Design the tray of a 1U splice drawer, 4,000 a year. In mm: x from the middle, y back from the front panel's rear face, z up from the bottom of the 1U space.

- Panel: M3 screws at x ±207.5, z 9.5. Behind it, the adapters reach down to z 8.6 and out to x ±194.4, and the locks, at x ±207.5, down to z 16.6.
- Carriage: top z 2.8, webs' inner faces x ±213.7. When open, its shoulders (x 181 to 188 each side, 1.5 thick, facing back at y 205.8) stop the tray. Raising the front must free it.
- Housing: guides and mouth tabs hold the sides down, undersides z 11.9. The tabs reach in to x ±201.5, z 14 to 34, at y 238.8 to 239.8 when open. Roof lip: z 40.3.
- Splice cassettes: an M5 stud at y 125.8; 1.8 pegs at (+70.5, +5.2) and (-70.5, -5.2) from it.
- Rear: four M20 cable entries, one pair able to angle, and an anchor for strength members.

The open front carries 20 N.

I fold the tray from 1.2 mm DC01, turret-punched and powder-coated. The sides end at z 11.2, which leaves 0.7 mm under the guides for bends and paint. Their rear ends have ramps, 2 mm long, that lead them in under the guides.

Two catches lanced down from the floor, 1.5 mm deep, meet the carriage's shoulders over their full thickness. They lie 37 mm ahead of the tray's rear end, so raising the front by 3.5 degrees lifts them 2.3 mm and frees the tray.

The rear wall rises to z 37 and ends at x ±200.5, so it passes between the tabs. It has two U notches, 20.5 mm wide, for glands dropped in from above, and two plates with 20.5 mm holes. Slots outline these plates, so they bend out by hand for an angled cable. An M20 nut, 24 mm across flats, laps the notches' edges by 1.75 mm a side; notches 23 mm wide would leave it only 0.5 mm. A strip with twenty 4.5 mm holes is there to anchor the strength members, and bridges raised from the floor take cable ties. Slit free along the bend, as the plates are, the strip would hang on three webs 2 mm wide, and about 30 N on its lower holes would fold it out. So it stands on the floor over its full width of 99 mm, and takes about 600 N spread over its upper holes. Its lower holes, 1.4 mm above the bend, may be drawn slightly oval, which does no harm. The M3 threads run in drawn collars, since 1.2 mm alone holds little more than two turns.

The part in FreeCAD (millimetres):

```python
"""Drawer, pulled out. The front panel's rear face is at y = -235.8; y grows toward the back."""

import math

import FreeCAD as App
import Part
from FreeCAD import Vector

T, BEND_R, CORNER_R = 1, 1, 2
BEND = BEND_R + T
HALF_W = 216.5
BOTTOM_Z = 0.3
TAB_X = 201.5
TAB_Y = 3
RELIEF = 1.5
HOLD_Z = 11.9
PANEL_T = 1.2
STROKE = 237
PANEL_BACK = PANEL_T - STROKE
LOCK_X = 207.5
SCREW_Z = 9.5
SCREW_D = 3
CARRIAGE_T = 1.5
CARRIAGE_Z = BOTTOM_Z + T
SIDE_PLAY = 0.3
CARRIAGE_X = HALF_W - T - SIDE_PLAY
TOP_PLAY = 0.7  # of carriage and drawer under tabs and guides, with room for bends and paint
CATCH_Y = -30
DRAWER_T, DRAWER_Z = 1.2, CARRIAGE_Z + CARRIAGE_T
DRAWER_BEND, FLOOR_Z = BEND_R + DRAWER_T, DRAWER_Z + DRAWER_T
DRAWER_X, RIM_Z = CARRIAGE_X - CARRIAGE_T - SIDE_PLAY, HOLD_Z - TOP_PLAY
FLOOR_X, RIM_END_Y = DRAWER_X - DRAWER_BEND, 7.3
RAMP_L, RAMP_H = 2, 1.4  # leads each side's rear end in under the guides
WALL_Y = TAB_Y + T
WALL_X, WALL_Z = TAB_X - 1, 37  # the wall passes between the tabs
TOE_X, TOE_Z, TOE_R = FLOOR_X - RELIEF, 9.5, 4
CATCH_X = 185
CATCH = (8, 2.1)
FRONT_LIP_Z, FIX_TAB_X, FIX_TAB_Z = 8, (197, FLOOR_X), 14.5
COLLAR_H = 1.1
NOTCH_X, NOTCH_Z = (160.25, 180.75), 7.5  # notches and strip holes are raised clear of the bend
GLAND_X, GLAND_Z, GLAND_D = 119, 18, 20.5  # M20 gland
PLATE_X, PLATE_Z, SLIT = (98, 142), 32.5, 2
HINGE_SLOT = (3, 15)
STRIP_X, STRIP_Z, STRIP_SLOT = 51, 21, (46.5, 2)
STRIP_PITCH, STRIP_COUNT, STRIP_HOLES_Z, HOLE_D = (10, 6.5), (10, 2), 11.9, 4.5
BEND_SLITS = [(PLATE_X[0] - SLIT / 2, PLATE_X[1] + SLIT / 2)]  # none under the strip, which stands on the floor
STUD_Y = -110
STUD_D = 5
FLOOR_HOLES = [(196, -30), (196, -65.5), (176, STUD_Y), (136, STUD_Y), (105, STUD_Y)]
BRIDGE = (32, 5, 3)
BRIDGES = [(176, -39.5, 90), (176, -138, 90), (105, -41, 45)]  # x, y, angle
END_HOLE_Y = 5.2
PIN_D = 2.6
LID_HOLE_X = 70.5
KEYS = [(LID_HOLE_X, END_HOLE_Y), (-LID_HOLE_X, -END_HOLE_Y)]


def across(face, y, depth):
    """Solid from a face drawn in (x, z), extruded from y toward -y."""
    face = face.rotated(Vector(0, 0, 0), Vector(1, 0, 0), 90).translated(Vector(0, y, 0))
    return face.extrude(Vector(0, -depth, 0))


def along(face, length):
    """Solid from a face drawn in (y, z), extruded from x = 0 toward +x."""
    return face.rotated(Vector(0, 0, 0), Vector(1, 1, 1), 120).extrude(Vector(length, 0, 0))


def outline(corners):
    """Flat face from corners (u, v, radius), the first of them sharp."""
    first = Vector(corners[0][0], corners[0][1], 0)
    edges, last = [], first
    for before, (u, v, r), after in zip(corners, corners[1:], corners[2:] + corners[:1]):
        p = Vector(u, v, 0)
        if not r:
            edges.append(Part.LineSegment(last, p).toShape())
            last = p
            continue
        a = (Vector(before[0], before[1], 0) - p).normalize()
        b = (Vector(after[0], after[1], 0) - p).normalize()
        half = a.getAngle(b) / 2
        start = p + a * (r / math.tan(half))
        end = p + b * (r / math.tan(half))
        mid = p + (a + b).normalize() * (r / math.sin(half) - r)
        edges.append(Part.LineSegment(last, start).toShape())
        edges.append(Part.Arc(start, mid, end).toShape())
        last = end
    edges.append(Part.LineSegment(last, first).toShape())
    return Part.Face(Part.Wire(edges))


def slot(length, width):
    """Flat face of a round-ended slot, centred and long in u."""
    r = width / 2
    u = length / 2 - r
    return Part.Face(Part.Wire([
        Part.LineSegment(Vector(-u, -r, 0), Vector(u, -r, 0)).toShape(),
        Part.Arc(Vector(u, -r, 0), Vector(u + r, 0, 0), Vector(u, r, 0)).toShape(),
        Part.LineSegment(Vector(u, r, 0), Vector(-u, r, 0)).toShape(),
        Part.Arc(Vector(-u, r, 0), Vector(-u - r, 0, 0), Vector(-u, -r, 0)).toShape(),
    ]))


def edges_at(shape, points):
    """Edges of a shape whose midpoints are at the given points."""
    return [e for e in shape.Edges if any(e.CenterOfMass.distanceToPoint(p) < 0.01 for p in points)]


def folded(points, t, r=BEND_R):
    """Section corners (u, v, radius) of a bent sheet, from the corners of its middle line."""
    points = [Vector(u, v, 0) for u, v in points]
    steps = [(q - p).normalize() for p, q in zip(points, points[1:])]
    left, right = [], []
    for p, a, b in zip(points, steps[:1] + steps, steps + steps[-1:]):
        side = Vector(-a.y - b.y, a.x + b.x, 0) * (t / 2 / (1 + a.dot(b)))
        turn = a.cross(b).z
        if turn > 0:
            radii = (r, r + t)
        elif turn < 0:
            radii = (r + t, r)
        else:
            radii = (0, 0)
        left.append((p.x + side.x, p.y + side.y, radii[0]))
        right.append((p.x - side.x, p.y - side.y, radii[1]))
    return left + right[::-1]


t = DRAWER_T
floor_z, rim_x, front_y = DRAWER_Z + t / 2, DRAWER_X - t / 2, PANEL_BACK + DRAWER_BEND
length, width, height = BRIDGE
bridge = across(
    outline(folded([(-length / 2 - t, 0), (-length / 2, 0), (height - length / 2, height),
                    (length / 2 - height, height), (length / 2, 0), (length / 2 + t, 0)], t, t / 2)),
    width / 2, width)

drawer = across(
    outline(folded([(0, floor_z), (rim_x, floor_z), (rim_x, RIM_Z)], t)),
    RIM_END_Y, RIM_END_Y - front_y)
drawer = drawer.makeFillet(CORNER_R, edges_at(drawer, [Vector(rim_x, front_y, RIM_Z)]))
ramp = along(
    outline([(RIM_END_Y, RIM_Z - RAMP_H, 0), (RIM_END_Y, RIM_Z, 0), (RIM_END_Y - RAMP_L, RIM_Z, 0)]),
    HALF_W)
relief = outline([
    (0, RIM_END_Y, 0), (0, WALL_Y - BEND_R, 0), (TOE_X, WALL_Y - BEND_R, 0),
    (TOE_X, WALL_Y - BEND, 0), (FLOOR_X, WALL_Y - BEND, 0), (FLOOR_X, RIM_END_Y, 0),
]).extrude(Vector(0, 0, FLOOR_Z))
drawer = drawer.cut(ramp).cut(relief)

# Rear wall: gland notch, gland plate and anchor strip; only the plate is slit free along the bend
wall_back = WALL_Y + t
wall_front = wall_back - DRAWER_BEND
wall = across(
    outline([(0, 0, 0), (TOE_X, 0, 0), (TOE_X, TOE_Z, 1), (WALL_X, TOE_Z, TOE_R),
             (WALL_X, WALL_Z, CORNER_R), (0, WALL_Z, 0)]),
    wall_back, DRAWER_BEND)
notch = slot(2 * (WALL_Z - NOTCH_Z), NOTCH_X[1] - NOTCH_X[0]).rotated(Vector(0, 0, 0), Vector(0, 0, 1), 90)
wall = wall.cut(across(notch.translated(Vector(sum(NOTCH_X) / 2, WALL_Z, 0)), wall_back, DRAWER_BEND))
wall = wall.makeFillet(
    CORNER_R, edges_at(wall, [Vector(x, (wall_front + wall_back) / 2, WALL_Z) for x in NOTCH_X]))

plate_slot = slot(PLATE_X[1] - PLATE_X[0] + SLIT, SLIT).translated(Vector(sum(PLATE_X) / 2, PLATE_Z, 0))
strip_slot = slot(*STRIP_SLOT).translated(Vector(STRIP_SLOT[0] / 2 + T, STRIP_Z, 0))
openings = [
    Part.makeCylinder(GLAND_D / 2, DRAWER_BEND, Vector(GLAND_X, wall_front, GLAND_Z), Vector(0, 1, 0)),
    across(plate_slot, wall_back, DRAWER_BEND),
    across(strip_slot, wall_back, DRAWER_BEND),
    Part.makeBox(HINGE_SLOT[0], DRAWER_BEND, HINGE_SLOT[1],
                 Vector(PLATE_X[1] - HINGE_SLOT[0] / 2, wall_front, GLAND_Z - HINGE_SLOT[1] / 2)),
    Part.makeBox(SLIT, DRAWER_BEND, PLATE_Z, Vector(PLATE_X[0] - SLIT / 2, wall_front, 0)),
    Part.makeBox(HINGE_SLOT[0], DRAWER_BEND, STRIP_Z + SLIT / 2,
                 Vector(STRIP_X - HINGE_SLOT[0] / 2, wall_front, 0)),
]
for i in range(STRIP_COUNT[0]):
    for j in range(STRIP_COUNT[1]):
        x = (i - (STRIP_COUNT[0] - 1) / 2) * STRIP_PITCH[0]
        z = STRIP_HOLES_Z + (j - (STRIP_COUNT[1] - 1) / 2) * STRIP_PITCH[1]
        openings.append(Part.makeCylinder(HOLE_D / 2, DRAWER_BEND, Vector(x, wall_front, z), Vector(0, 1, 0)))
bend_top = DRAWER_Z + DRAWER_BEND
for x0, x1 in BEND_SLITS:
    openings.append(Part.makeBox(x1 - x0, DRAWER_BEND, bend_top, Vector(x0, wall_front, 0)))
for opening in openings:
    wall = wall.cut(opening)
wall_sheet = along(
    outline(folded([(WALL_Y - BEND, floor_z), (WALL_Y + t / 2, floor_z), (WALL_Y + t / 2, WALL_Z)], t)),
    TOE_X)
drawer = drawer.fuse(wall_sheet.common(wall)).removeSplitter()

# Front lip, which rises to a tab with an M3 collar
lip = along(
    outline(folded([(front_y + t, floor_z), (PANEL_BACK + t / 2, floor_z),
                    (PANEL_BACK + t / 2, FRONT_LIP_Z)], t)),
    FIX_TAB_X[1])
fix_tab = across(
    outline([(FIX_TAB_X[0], FRONT_LIP_Z, 0), (FIX_TAB_X[1], FRONT_LIP_Z, 0),
             (FIX_TAB_X[1], FIX_TAB_Z, CORNER_R), (FIX_TAB_X[0], FIX_TAB_Z, CORNER_R)]),
    PANEL_BACK + t, t)
screw = Vector(LOCK_X, PANEL_BACK, SCREW_Z)
collar = Part.makeCylinder((SCREW_D + t) / 2, t + COLLAR_H, screw, Vector(0, 1, 0))
screw_hole = Part.makeCylinder(SCREW_D / 2, t + COLLAR_H, screw, Vector(0, 1, 0))
drawer = drawer.fuse(lip).fuse(fix_tab).removeSplitter()
drawer = drawer.fuse(collar).removeSplitter().cut(screw_hole)

# Holes, tie bridges and the catch in the floor
for x, y in FLOOR_HOLES:
    drawer = drawer.cut(Part.makeCylinder(HOLE_D / 2, t, Vector(x, y, DRAWER_Z)))
bridge_slot = Part.makeBox(length + t, width, t, Vector(-(length + t) / 2, -width / 2, -t / 2))
for x, y, angle in BRIDGES:
    place = Vector(x, y, floor_z)
    drawer = drawer.cut(bridge_slot.rotated(Vector(0, 0, 0), Vector(0, 0, 1), angle).translated(place))
    drawer = drawer.fuse(bridge.rotated(Vector(0, 0, 0), Vector(0, 0, 1), angle).translated(place))

catch_w, catch_l = CATCH
catch_slot = Part.makeBox(catch_l + t, catch_w, t, Vector(CATCH_X - catch_l, CATCH_Y, DRAWER_Z))
catch = across(
    outline(folded([(CATCH_X + 2 * t, floor_z), (CATCH_X, floor_z), (CATCH_X, floor_z - catch_l)], t, t / 4)),
    CATCH_Y + catch_w, catch_w)
drawer = drawer.cut(catch_slot).fuse(catch).removeSplitter()

drawer = drawer.fuse(drawer.mirror(Vector(0, 0, 0), Vector(1, 0, 0))).removeSplitter()
drawer = drawer.cut(Part.makeCylinder(STUD_D / 2, t, Vector(0, STUD_Y, DRAWER_Z)))
for x, y in KEYS:
    drawer = drawer.cut(Part.makeCylinder(PIN_D / 2, t, Vector(x, STUD_Y + y, DRAWER_Z)))

result = drawer
Part.show(result)
```
